At the right front corner of a kiosk robot's body, one upright member joins the floor plate's rails to the top ring, 274 mm above the plate, and carries at worst the whole 50 N load of the lid. Measured up from the plate and in from the outer corner, the base rails are joined 13 mm in at heights 7 and 19 on both faces, a shelf rail 13 mm in at 201 on the side face, and the top ring 13 mm in at 262 on the front face. Flat panels lie against both outer faces; their 3.5 mm tapping screws come 12 mm in, at heights 29 and 240 in front and 52 and 263 at the side. One is needed, for use indoors.

Two faces at a right angle have to meet rails inside and panels outside, which is what an angle section does. I saw it from 20 x 20 x 2 mm aluminium 6063-T6, 274 mm long with square ends. The load is no issue: 50 N on 76 mm² is under 1 MPa.

The panels must lie flat, so nothing may stand proud outside. The six rivet holes, 4.1 mm, are therefore countersunk to 6.8 mm. The sinks go 1.35 mm deep and leave 0.65 mm of straight hole in the wall.

Four 2.8 mm pilot holes let the panels' tapping screws cut their own thread in the 2 mm wall, so no nuts are needed behind it. All holes are drilled in a jig, since the rails' holes must meet them.

The part in build123d (millimetres):

```python
"""Right front post.

The origin is on the outer corner at mid-length, and x points down: a height above the plate is 137 - x.
y runs in from the corner along the front face, z along the side face.
"""

from build123d import *

RIGHT = Vector(1, 0, 0)
BACK = Vector(0, 1, 0)
HIGH = (Align.CENTER, Align.CENTER, Align.MAX)
FRAME_X, FRAME_FRONT, FRAME_REAR, FRAME_TOP = 252, 6, 395, 434  # outer faces of the posts
WALL = 2
LEG = 20
DECK_Z = 157
DECK_T = 3
DECK_TOP = DECK_Z + DECK_T
POST_L = FRAME_TOP - DECK_TOP
GAUGE = 13  # rivet line, from the heel of an angle
SHELF_Z = 372
RIVET_HOLE = 4.1
RIVET_SINK = 6.8
PILOT = 2.8
CLINCH = {4: (5.4, 7.9, 2), 5: (6.4, 8.7, 2), 6: (8.7, 11, 4)}  # hole, body, height
SIDE_T = 5
PANEL_T = 3
HALF = FRAME_X + SIDE_T
FRONT_Y, REAR_Y = FRAME_FRONT - PANEL_T, FRAME_REAR + PANEL_T
PIVOT_Z = 187


def facing(point, out, across=None):
    """A place whose z axis points out of the work: the way a fastener comes from."""
    return Plane(origin=point, x_dir=across, z_dir=out).location


def member(heel, first_leg, second_leg):
    """The place of an angle, by the middle of its heel and the ways that its legs point."""
    return facing(heel, second_leg, first_leg.cross(second_leg))


def other_side(place):
    """The matching place on the left, for a piece that is symmetric or mirrored about its own YZ plane."""
    plane = Plane(place)
    flip = lambda v: Vector(-v.X, v.Y, v.Z)
    return facing(flip(plane.origin), flip(plane.z_dir), -flip(plane.x_dir))


def both(*places):
    return [*places, *map(other_side, places)]


def behind(places, depth):
    """The places of the nuts on the far side of a stack."""
    return [place * Pos(0, 0, -depth) * Rot(180, 0, 0) for place in places]


FRONT_POST_AT = member((FRAME_X, FRAME_FRONT, DECK_TOP + POST_L / 2), -RIGHT, BACK)
RIVET_X, TOP_Z = FRAME_X - GAUGE, FRAME_TOP - 12
FRONT_RIVET_Y, REAR_RIVET_Y = FRAME_FRONT + GAUGE, FRAME_REAR - GAUGE
ENDS = ((FRAME_FRONT, -BACK), (FRAME_REAR, BACK))
POST_RIVETS = both(*[facing((RIVET_X, y, DECK_TOP + z), out) for y, out in ENDS for z in (7, 19)],
                   *[facing((FRAME_X, y, DECK_TOP + z), RIGHT) for y in (FRONT_RIVET_Y, REAR_RIVET_Y) for z in (7, 19)])
SHELF_RAIL_RIVETS = both(*[facing((FRAME_X, y, SHELF_Z - 11), RIGHT) for y in (FRONT_RIVET_Y, REAR_RIVET_Y)])
TOP_RIVETS = both(*[facing((RIVET_X, y, TOP_Z), out) for y, out in ENDS], facing((FRAME_X, REAR_RIVET_Y, TOP_Z), RIGHT))
DARK_SCREWS = both(*[facing((HALF, y, z), RIGHT) for y, z in ((FRONT_RIVET_Y - 1, TOP_Z + 1), (FRONT_RIVET_Y - 1, 212), (281, TOP_Z + 2))])
SIDE_SCREWS = both(*[facing((HALF, REAR_RIVET_Y + 1, z), RIGHT) for z in (230, 385)])
FRONT_SCREWS = both(*[facing((RIVET_X + 1, FRONT_Y, z), -BACK) for z in (PIVOT_Z + 2, 400)])
COVER_SCREWS = both(*[facing((RIVET_X + 1, REAR_Y, z), BACK) for z in (205, 402)])
COVER_NUTS = behind(COVER_SCREWS, PANEL_T + WALL)


def drill(at, places, d, depth=14, sink=0):
    """Holes under the given fasteners, in the piece that stands at `at`; sink: the diameter of a 90 degree countersink."""
    with Locations(*[at.inverse() * place for place in places]):
        Cylinder(d / 2, depth, align=HIGH, mode=Mode.SUBTRACT)
        if sink:
            Cone(d / 2, sink / 2, (sink - d) / 2, align=HIGH, mode=Mode.SUBTRACT)


def sunk_rivets(at, places):
    drill(at, places, RIVET_HOLE, 2 * WALL, RIVET_SINK)


def angle_section(w, h, wall=WALL):
    with BuildSketch(Plane.YZ) as section:
        Polygon((0, 0), (w, 0), (w, wall), (wall, wall), (wall, h), (0, h), align=None)
    return section.sketch


at = FRONT_POST_AT

with BuildPart() as corner:
    extrude(angle_section(LEG, LEG), POST_L / 2, both=True)
    sunk_rivets(at, POST_RIVETS + SHELF_RAIL_RIVETS + TOP_RIVETS)
    drill(at, DARK_SCREWS + SIDE_SCREWS + FRONT_SCREWS, PILOT, SIDE_T + WALL)
    drill(at, COVER_NUTS, CLINCH[4][0])

result = corner.part
```
